This part ties a pipette's handle to the inner body that carries the mechanism. It goes in from outside, once, and is not meant to come out.

Radii are from the instrument's axis; both slots are centred on one level.
- Handle: slot 7.54 mm wide and 2.54 mm high, corner radius 0.77 mm, through a wall from radius 9.8 to 11.3 mm. The handle is egg-shaped, round toward its finger hook and longer toward the ejector: from 0.8 mm past the slot's middle, the wall on the ejector side is a flatter flank, 39.9 mm in outside radius, and at the slot's end it lies at radius 10.2 to 11.6 mm.
- Inner body (glass-filled nylon): slot 6.0 × 2.54 mm, through a wall from radius 9.7 to 7.0 mm. Behind it is an open bay.
- A spindle works on the axis: stay outside radius 4 mm.
- Load: 35 N along the axis, either way, with no knock between handle and body.
- Flush with the handle outside; wiped with ethanol.
- Hand assembly, no tools left in the product. 50,000 a year.

Two jobs pull against each other: a tight fit against knocking, and a snap that needs room to bend. The key gives each its own member, in one acetal moulding.

A central tongue, 2.25 mm wide and 2.6 mm high, is pressed into the 2.54 mm slot and carries the load: 35 N / (2.25 × 2.6) = 6 MPa in shear. Its end tapers to 2.0 mm to find the slot. The head, 7.6 × 2.6 mm, has the same 0.06 mm of press in the handle, and its face follows the handle: 11.3 mm in radius on the hook side and, from 0.8 mm past the middle, an arc of 39.9 mm radius, tangent to the 11.3 mm one. On the ejector side the handle is flatter, and a plain 11.3 mm face would sink below it, by 0.3 mm at the end, and not be flush there. The key is flush only one way round, but still snaps in either way, and reversed it stands 0.3 mm proud at the hook end. So a 0.8 mm chamfer on one corner of the tongue's end, which stands 0.9 mm free in the bay, shows the right way: the chamfer goes toward the ejector.

On each side stands a prong 0.9 mm thick, 0.9 mm away from the tongue and only 2.3 mm high, so it bends freely. Its barb catches 0.35 mm behind the body's wall, with a long ramp for entry and a square back. The prongs end 4.5 mm from the axis, clear of the spindle.

The part in CadQuery (millimetres):

```python
"""Lock key."""

from math import radians, sqrt, tan
import cadquery as cq

DRAFT = 0.6
SLOPE = tan(radians(DRAFT))
GRIP = (11.4, 8.6, 11, 40)  # section: radius at the hook, radius at the ejector, their distance, radius of the flanks
GRIP_TAPER, RIM_WALL = 0.2, 1.3
KEY_Z = 26.3
KEY = (7.6, 2.6)
KEY_PLAY = 0.15
BAY_R = 7
KEY_W = 6


def handle_outside(z):
    return GRIP[0] - z * tan(radians(GRIP_TAPER))


def handle_inside(z):
    return GRIP[0] - RIM_WALL - z * SLOPE


outer, half, prong, barb, h = handle_outside(KEY_Z), (KEY_W - KEY_PLAY) / 2, 0.9, 0.42, KEY[1] / 2
catch = KEY_PLAY - sqrt(BAY_R ** 2 - (half + barb) ** 2)

# the handle's flatter flank, on the ejector side (+X), touches the hook side's arc
big, small, apart, flank = GRIP
flank_x = ((flank - big) ** 2 - (flank - small) ** 2 + apart ** 2) / (2 * apart)
flank_y = sqrt((flank - big) ** 2 - flank_x ** 2)
flank_r = outer + flank - big
touch = -flank_x * outer / (flank - big)


def on_flank(x):
    return x, flank_y - sqrt(flank_r ** 2 - (x - flank_x) ** 2)


rim = (
    cq.Workplane("XY")
    .lineTo(-outer, 0)
    .threePointArc((0, -outer), on_flank(touch))
    .threePointArc(on_flank(KEY[0] / 2), on_flank(KEY[0]))
    .close()
    .extrude(2, both=True)
    .cut(cq.Workplane("XY").circle(handle_inside(KEY_Z) - 0.05).extrude(2, both=True))
)
key = (
    cq.Workplane("XZ", origin=(0, -12, 0))
    .rect(*KEY)
    .extrude(-4)
    .edges("|Y")
    .fillet(0.8)
    .intersect(rim)
)

# two barbed prongs
prongs = (
    cq.Workplane("XY")
    .polyline([
        (half - prong, -10),
        (half, -10),
        (half, catch),
        (half + barb, catch),
        (half + barb, catch + 0.3),
        (half - 0.1, catch + 2),
        (half - prong, catch + 2),
    ])
    .close()
    .extrude(h - KEY_PLAY, both=True)
    .mirror("YZ", union=True)
)

# wedges in the body's slot and carries the load
tongue = (
    cq.Workplane("YZ")
    .polyline([(-10, -h), (-BAY_R, -h), (catch, 0.3 - h), (catch, h - 0.3), (-BAY_R, h), (-10, h)])
    .close()
    .extrude(half - 2 * prong, both=True)
    .faces(">Y").edges(">X").chamfer(0.8)  # marks the ejector side
)

result = key.union(prongs).union(tongue)
```
